After a motor change, the fitter jogs the carriage of a robot track until a pointer stands over a zero line. We need that pointer, 25 a year.

It is fixed to the upright front skirt of the carriage's deck by two M5 screws, side by side and 17 mm apart. Take their line on the skirt's face as datum. The skirt goes on 13 mm below it.

The zero line is marked on a small plate on a fixed cover, by a V notch 8 mm deep at each end of the line. That plate is 60 mm long and 44 mm wide, with the line across its middle, and its top is 31 mm below the datum. The middle of its width is 29 mm to the left of the nearer screw, as one faces the skirt. At zero, the whole plate must lie clear of the deck, so that it can be read from above.

The pointer passes over the cover on every stroke and must not touch it. It carries no load, but it will be knocked.

To be read, the line has to lie well ahead of the deck, so the pointer is an arm that reaches forward and then down. I cut it from 4.8 mm S235 plate and fold it once. Set on edge, the arm is 20 mm deep, stiff against knocks from above and thin to sight along.

It reaches 95 mm from the skirt. Half the marker plate is 30 mm, so 65 mm stays free between plate and deck. The last 16 mm drop to 29 mm below the screw line, about 2 mm above the marker: close enough to read without much parallax, and still clear. The front edge of this nose is the reading edge. The rest of the arm runs 21 mm above the marker.

The foot is folded to one side and is 56 mm long, with 5.5 mm holes 29 and 46 mm from the arm's outer face. That puts the arm over the marker. It is tumbled and zinc plated, which keeps it bright against the paint.

The model, in build123d:

```python
"""Zero pointer."""

from build123d import *

BRACKET = 4.76
BEND = 1.25  # inside radius, in thicknesses
CLEAR = {5: 5.5, 6: 6.6, 8: 9, 10: 11, 12: 13.5}
POINTER_L = 95
POINTER_H = 20
POINTER_FOOT = 56
POINTER_NOSE = 16
POINTER_DROP = 19
POINTER_SCREWS = (29, 46)
FACING = {"+X": Rot(0, 90, 0), "-X": Rot(0, -90, 0), "+Y": Rot(-90, 0, 0), "-Y": Rot(90, 0, 0), "+Z": Rot(0, 0, 0), "-Z": Rot(180, 0, 0)}


def on(way, *point):
    """A place on a face, with its Z along the face's normal."""
    return Pos(*point) * FACING[way]


def set_back(t):
    """From a flange's outer face to the start of its bend."""
    return (BEND + 1) * t


def flange(at, out, up, width, height, t, past=(0, 0)):
    """A right-angle bend and its flange. at: the middle of the sharp outer corner; past: how far the flat overlaps each end, to close a corner."""
    back = set_back(t)
    with BuildPart() as part:
        with BuildSketch(Plane.YZ):
            with Locations((-back, back)):
                Circle(back)
                Circle(back - t, mode=Mode.SUBTRACT)
            Rectangle(back, back, align=(Align.MAX, Align.MIN), mode=Mode.INTERSECT)
        extrude(amount=width / 2, both=True)
        with Locations((-width / 2 - past[0], 0, back)):
            Box(width + sum(past), t, height - back, align=(Align.MIN, Align.MAX, Align.MIN))
    return part.part.moved(Plane(at, x_dir=Vector(out).cross(Vector(up)), z_dir=up).location)


back = set_back(BRACKET)
with BuildPart() as part:
    with BuildSketch(Plane.XZ):
        low, high = -POINTER_H / 2, POINTER_H / 2
        nose, point = POINTER_L - POINTER_NOSE, low - POINTER_DROP
        Polygon((back, low), (nose, low), (nose, point), (POINTER_L, point), (POINTER_L, high), (back, high), align=None)
    extrude(amount=-BRACKET)
    add(flange((0, 0, 0), (-1, 0, 0), (0, 1, 0), POINTER_H, POINTER_FOOT, BRACKET))
    with Locations(*[on("+X", 0, y, 0) for y in POINTER_SCREWS]):
        Hole(CLEAR[5] / 2, BRACKET)

result = part.part
```
